An operator opens this cover by hand to clean two air filters of a vacuum pump; closed, it seals their room at 100 mbar. From the lower left of four M6 studs, spaced 173 x 89.5 mm and 33 mm long with knobs, 14 mm across the hub, on their last 10 mm over 14 x 2 mm rubber washers, the room's flat rim with its O-ring is 5.5 mm wide and runs outside from 23.5 left to 196.5 right and from 10 to 113 up, so the upper studs stand in the vacuum; the 68 mm cartridges, 34 and 106 right and 53 up, have soft ends 3.5 mm proud of the rim and must be pressed onto their seats. Below the room, a fixed lid that stands 12 mm out and reaches 98 mm down must be hidden; the room is dusty, and 3,000 are needed a year.

Vacuum does most of the clamping: 214.5 x 97.5 mm inside the O-ring gives 0.09 x 20,900 = 1.9 kN, so hand knobs are enough. The cover closes metal to metal on a milled 6 mm land that spans the rim.

It is die cast in aluminium with a 4 mm front wall. Ten grooves, 1 mm deep, leave 3 mm; taken as a clamped plate over 91 mm, that sees 0.5 x 0.09 x (91 / 3)² = 41 MPa, which the alloy bears.

Two cast rings, 39 to 44 mm across, reach in to 1.6 mm from the rim's plane and squeeze the cartridges' soft ends by 1.9 mm. Cones at the stud holes guide the cover on, since the operator can't see the studs behind it.

The washers lie in recesses 1.6 mm deep. The knobs' 14 mm hubs fit inside these 14.6 mm recesses, so the rubber stops them, not metal, and the hand sets the squeeze. Screwed down flush with the front, they squeeze the rubber by 0.4 mm, which seals the upper holes. Below, a plain apron 16 mm deep with a 3 mm wall clears the fixed lid by 1 mm.

The model, in FreeCAD:

```python
"""Filter cover, seen from the front: X to the right, Y up, and Z outward from the rim's plane. The lower left stud stands at X 24, Y 107."""

from math import radians, tan
import FreeCAD as App
import Part
from FreeCAD import Vector

DRAFT = 1
GASKET_GAP = 1.6
HALF_W = 165
FRONT_Y = -142
LEFT = 0.5
RIGHT = 220.5
LOW_RIGHT = 215
BOTTOM = 9
BAND_Z = 72
TOP = 220
INLET_FLOOR = 117
FILTER_COVER_H, APRON_H, APRON_WALL, LID_WALL, LID_LAND = HALF_W + FRONT_Y, 16, 3, 4, 6
STUDS = [(x, z) for x in (24, 197) for z in (107, 196.5)]
WASHER_D = 14
CARTRIDGES = [(58, 160), (130, 160)]
SPIGOT_D = 39
BEAD_D = 44
PRESS_Z = 1.6
GROOVE_TOP, GROOVE_PITCH, GROOVE_W = 201.5, 12.85, 7.6
GROOVE_Z = [GROOVE_TOP - GROOVE_PITCH * k for k in range(10)]


def slope(angle):
    return tan(radians(angle))


def rect(xs, ys, r, z):
    """The outline of a rectangle with rounded corners, at height z."""
    (x0, x1), (y0, y1) = xs, ys
    up = Vector(0, 0, 1)
    return Part.Wire([
        Part.makeLine(Vector(x0 + r, y0, z), Vector(x1 - r, y0, z)),
        Part.makeCircle(r, Vector(x1 - r, y0 + r, z), up, 270, 360),
        Part.makeLine(Vector(x1, y0 + r, z), Vector(x1, y1 - r, z)),
        Part.makeCircle(r, Vector(x1 - r, y1 - r, z), up, 0, 90),
        Part.makeLine(Vector(x1 - r, y1, z), Vector(x0 + r, y1, z)),
        Part.makeCircle(r, Vector(x0 + r, y1 - r, z), up, 90, 180),
        Part.makeLine(Vector(x0, y1 - r, z), Vector(x0, y0 + r, z)),
        Part.makeCircle(r, Vector(x0 + r, y0 + r, z), up, 180, 270),
    ])


def drafted(xs, ys, corner, z0, z1, r, angle=DRAFT):
    """The rounded rectangle at z0, narrowing on its way up to z1, where its edge has the radius r."""
    inset = (z1 - z0) * slope(angle)
    root = rect(xs, ys, corner, z0)
    end = rect((xs[0] + inset, xs[1] - inset), (ys[0] + inset, ys[1] - inset), corner - inset, z1)
    body = Part.makeLoft([root, end], True, True)
    return body.makeFillet(r, [e for e in body.Edges if abs(e.CenterOfMass.z - z1) < 0.001])


def bosses(points, d, z0, z1, angle=DRAFT):
    """Round bosses, d across at z1, that widen toward their roots at z0."""
    h = abs(z1 - z0)
    way = Vector(0, 0, 1 if z1 > z0 else -1)
    return [Part.makeCone(d / 2 + h * slope(angle), d / 2, h, Vector(x, y, z0), way) for x, y in points]


def blend(part, z, r=3):
    """Rounds the inside corners at the roots of the press rings, at height z."""
    edges = [e for e in part.Edges
             if abs(e.CenterOfMass.z - z) < 0.01 and isinstance(e.Curve, Part.Circle) and e.Curve.Radius > 10]
    return part.makeFillet(r, edges)


def groove_cutters(xs, z, depth=1):
    """The ten grooves that run across the cover's front."""
    grooves = []
    for height in GROOVE_Z:
        wide, narrow = GROOVE_W / 2 + depth, GROOVE_W / 2 - depth
        corners = [(-narrow, -depth), (narrow, -depth), (wide, depth), (-wide, depth), (-narrow, -depth)]
        outline = Part.makePolygon([Vector(xs[0], height + y, z + dz) for y, dz in corners])
        grooves.append(Part.Face(outline).extrude(Vector(xs[1] - xs[0], 0, 0)))
    return grooves


def press_rings(part, points, z0, z1):
    """Rings that press the cartridges onto their seats."""
    part = part.fuse(bosses(points, BEAD_D, z0, z1, 3)).removeSplitter()
    return part.cut(bosses(points, SPIGOT_D - 2 * abs(z1 - z0) * slope(3), z1, z0, 3)).removeSplitter()


def filter_cover_casting(stock=0.5):
    """A ribbed lid over the inlet room, and a plain apron that hides the lower cover."""
    inside = FILTER_COVER_H - LID_WALL
    casting = drafted((LEFT, RIGHT), (BAND_Z, TOP), 5, -stock, FILTER_COVER_H, 2.5)
    apron = drafted((LEFT, LOW_RIGHT), (BOTTOM, BAND_Z + 10), 3, -stock, APRON_H, 2)
    casting = casting.fuse(apron).removeSplitter()
    for pocket in (
        drafted((LEFT + LID_LAND, RIGHT - LID_LAND), (INLET_FLOOR + LID_LAND, TOP - LID_LAND), 5, -stock, inside, 1.5, 2),
        drafted((LEFT + LID_WALL, RIGHT - LID_WALL), (BAND_Z + LID_WALL, INLET_FLOOR), 3, -stock, inside, 1.5, 2),
        drafted((LEFT + LID_WALL, LOW_RIGHT - LID_WALL), (0, BAND_Z + 20), 3, -stock, APRON_H - APRON_WALL, 1.5, 2),
    ):
        casting = casting.cut(pocket).removeSplitter()
    casting = press_rings(casting, CARTRIDGES, inside, PRESS_Z)
    casting = blend(casting, inside, 1)
    casting = casting.fuse(bosses(STUDS, 15, inside + 1, inside - 4, 10)).removeSplitter()
    casting = casting.cut(bosses(STUDS, 5, inside - 4, inside - 0.5, 45))  # cones that find the studs
    casting = casting.cut(groove_cutters((-1, RIGHT + 1), FILTER_COVER_H))
    casting = casting.cut(bosses(STUDS, WASHER_D + 0.6, FILTER_COVER_H, FILTER_COVER_H - GASKET_GAP, 10))
    return casting.removeSplitter()


cover = filter_cover_casting()
cover = cover.cut(Part.makeBox(RIGHT + 10, TOP + 10, 5, Vector(-5, -5, -5)))
cover = cover.cut([Part.makeCylinder(6.6 / 2, FILTER_COVER_H, Vector(x, y, 0)) for x, y in STUDS])

result = cover.removeSplitter()
Part.show(result)
```
